- Joins the end of a lathe stand's horizontal beam to the side of a column.
- Datum: the beam's axis. Heights are measured from it.
- Beam: square tube, up to 50 mm, centred on the datum.
- Column: a flat face 50 mm wide, with M10 bolts through it 56 and 106 mm below the datum, washers 20 mm across.
- A height-adjustable platform slides on the same column. Its web comes down to 33 mm above the datum, and its straps pass on both sides, 51 mm apart.
- Load: 57 N·m opening the joint at the top, or 102 N·m opening it at the bottom.
- Needed: 10,000 a year.

With the sliding web just above the beam, the plate has to hang downwards. It reaches 30 mm up, 3 mm short of the web, and 124 mm down. Its 50 mm width passes between the straps.

Opening at the top is the hard case, because no bolt is up there. The plate then bends over the upper bolt, where the hole leaves 39.5 mm of width: 57 N·m on 39.5 × 8² / 6 = 421 mm³ is 135 MPa. S235 yields at 235, so 8 mm is enough. The larger moment pulls on the bolts directly, with levers of 86 and 136 mm from the top edge, about 540 N at most.

It is pierced and blanked from strip, with 5 mm corners. The lower hole's edge is 12.75 mm from the end, over the 1.5 thicknesses that the die wants.

The part in CadQuery (millimetres):

```python
"""Beam flange."""

import cadquery as cq

TUBE = 50
PLATE_T = 8
BOLT_HOLE = 10.5  # ISO 273 fine clearance for M10, which leaves 0.3 after coating
FLANGE_R = 5  # corners
FLANGE_UP, FLANGE_DOWN = 30, 124  # from the beam's axis
BEAM_BOLT_DROPS = (56, 106)
start = -FLANGE_UP
end = FLANGE_DOWN
width = TUBE
thickness = PLATE_T
hole_xs = BEAM_BOLT_DROPS
corner_r = FLANGE_R

result = (
    cq.Workplane("XY")
    .center((start + end) / 2, 0)
    .rect(end - start, width)
    .extrude(thickness)
    .edges("|Z")
    .fillet(corner_r)
    .workplane(origin=(0, 0, 0))
    .pushPoints([(x, 0) for x in hole_xs])
    .circle(BOLT_HOLE / 2)
    .cutThruAll()
)
```
